- Return wheel for a toothed rubber track belt on a stair-climbing wheelchair; 1,800 a year.
- Datum: the axle's axis, midway between two side plates 56 apart.
- The belt is 50 wide. Its inner surface must run at 92 diameter, and its teeth stand 5 inward from there.
- A row of guide lugs, 12 wide and 15 high from the same surface, runs down the belt's middle and must keep it on sideways.
- The fixed axle is 15 in diameter with an 18 mm collar, for two 6002 bearings (32 × 9) whose outer ends are 52 apart.
- Load: 2 kN radial, as on a stair each of the belt's two runs may pull with 1 kN at the motor's rated torque; half the loaded chair standing on one wheel gives 1.2 kN. Speed under 40 rpm.
- Mud, water and grit.

This wheel only turns the belt round, so it needs no teeth. The belt's teeth ride on a plain rim of 92 − 2 × 5 = 82 mm.

Acetal doesn't rust and is easy to turn. The load is mild: 1 kN on each 32 × 9 bearing seat is about 3.5 MPa. A solid moulding would have about 25 mm between seat and rim and would sink as it cooled, so I turn it from rod.

A central groove, 14 wide and down to 60 diameter, leaves the guide lugs 1 mm at each side and 1 mm below. The rim is 52 wide, 2 mm clear of each plate. Both bearing seats are 9 deep and 0.09 under size, a press fit to suit plastic. The 28 mm bore between them leaves a shoulder behind each outer ring and clears the axle's collar.

The part in build123d (millimetres):

```python
"""Idler. The axle's axis is z; z = 0 is one end of the wheel, 26 from the middle between the plates."""

from build123d import *

LEAD_IN = 0.5
ACETAL_PRESS = 0.09
B6002 = (15, 32, 9)
SEAT_FIT = 0.01  # for metal hubs; this wheel's seats take ACETAL_PRESS instead
TOOTH_H = 5
PULLEY_D = 92
PULLEY_W = 52
IDLER_D = PULLEY_D - 2 * TOOTH_H
GUIDE_H = 15
GUIDE_W = 12
GUIDE_PLAY = 1
GUIDE_GROOVE_W, GUIDE_GROOVE_D = GUIDE_W + 2 * GUIDE_PLAY, PULLEY_D - 2 * (GUIDE_H + GUIDE_PLAY)
UP = (Align.CENTER, Align.CENTER, Align.MIN)
CUT = Mode.SUBTRACT


def step(d, z0, z1, mode=Mode.ADD):
    """A turned step along z."""
    with Locations((0, 0, z0)):
        Cylinder(d / 2, z1 - z0, align=UP, mode=mode)


def bore(d, z0, z1):
    step(d, z0, z1, CUT)


def rims(part, *circles):
    """The round edges of these (diameter, z)."""
    return [e for e in part.edges().filter_by(GeomType.CIRCLE) if any(abs(2 * e.radius - d) < 1e-3 and (e.arc_center - Vector(0, 0, z)).length < 1e-3 for d, z in circles)]


def bored_seats(part, d, depth, length, stock=0):
    """A seat with a lead-in at each end of a hub, stock under its size."""
    bore(d - stock, 0, depth)
    bore(d - stock, length - depth, length)
    chamfer(rims(part, (d - stock, 0), (d - stock, length)), LEAD_IN + stock / 2)


def bearing_seats(part, bearing, length, through, fit=SEAT_FIT):
    """Seats at both ends of a hub, with a shoulder behind each outer ring."""
    bore(through, 0, length)
    bored_seats(part, bearing[1] - fit, bearing[2], length)


GUIDE_GROOVE = ((PULLEY_W - GUIDE_GROOVE_W) / 2, (PULLEY_W + GUIDE_GROOVE_W) / 2)


def grooved_drum(d):
    step(d, 0, GUIDE_GROOVE[0])
    step(GUIDE_GROOVE_D, *GUIDE_GROOVE)
    step(d, GUIDE_GROOVE[1], PULLEY_W)


with BuildPart() as part:
    grooved_drum(IDLER_D)
    chamfer(rims(part, (IDLER_D, 0), (IDLER_D, PULLEY_W)), 1)
    bearing_seats(part, B6002, PULLEY_W, 28, ACETAL_PRESS)

result = part.part
```
